A servo's lead leaves through a slot in its plastic case, and a tug on it must not reach the soldered joints inside. Design the piece that fills the slot and holds the lead.

Zero is the lead's axis, in the middle of the wall. The wall is 0.8 mm thick; its notch is 5.2 mm wide and 2.8 high, from -1.4 to +1.4, open at the top. A second case part closes it with a flat edge about 1.2 mm thick, which reaches further inward than the wall. Screws draw the two parts together.

The lead is three 1.2 mm cores side by side, 3.6 mm wide; its plug is fitted later. Outside there is 2 mm of room beyond the wall. The place is dry, with vibration. Yearly quantity: 30,000.

The case screws can do the gripping if this piece is soft, so I mould it in TPE.

The neck fills the notch's 5.2 mm width but is 3.1 mm high in a 2.8 mm opening. Closing the case squeezes it by 0.3 mm. The slot for the lead is 3.6 mm wide and only 1.0 mm high, so it already pinches the 1.2 mm cores by 0.2 mm, and the closed case adds to that.

A flange on each side of the wall, 6.6 × 3.8 mm and 0.9 mm thick, keeps the grommet from being pulled through or pushed in. The flanges stand out at the sides and below, but end level with the neck on top, since the upper case part reaches in over the inner one.

The slot is closed all round. The lead is threaded through before its plug goes on. How hard a tug the grip stands must be tested.

CAD program (CadQuery, mm):

```python
"""Grommet. Its origin lies on the lead's axis, in the middle of the wall."""

import cadquery as cq

COVER_WALL = 0.8
LIP_PLAY = 0.05
CORE_D = 1.2
GROMMET_NECK, GROMMET_FLANGE, FLANGE_T = (5.2, 2.8), (6.6, 3.8), 0.9  # width, height
GROMMET_SQUEEZE, LEAD_SLOT = 0.3, (3 * CORE_D, 1.0)  # the case pinches the grommet, and the grommet the lead

neck_l, neck_h = COVER_WALL + 2 * LIP_PLAY, GROMMET_NECK[1] + GROMMET_SQUEEZE
lead = cq.Workplane("XZ").slot2D(*LEAD_SLOT).extrude(neck_l + FLANGE_T, both=True)
grommet = (
    cq.Workplane("XY", origin=(0, 0, neck_h / 2))
    .rect(GROMMET_NECK[0], neck_l)
    .extrude(-neck_h)
    .rarray(1, neck_l + FLANGE_T, 1, 2)
    .rect(GROMMET_FLANGE[0], FLANGE_T)
    .extrude(-GROMMET_FLANGE[1])
    .cut(lead)
)

result = grommet
```
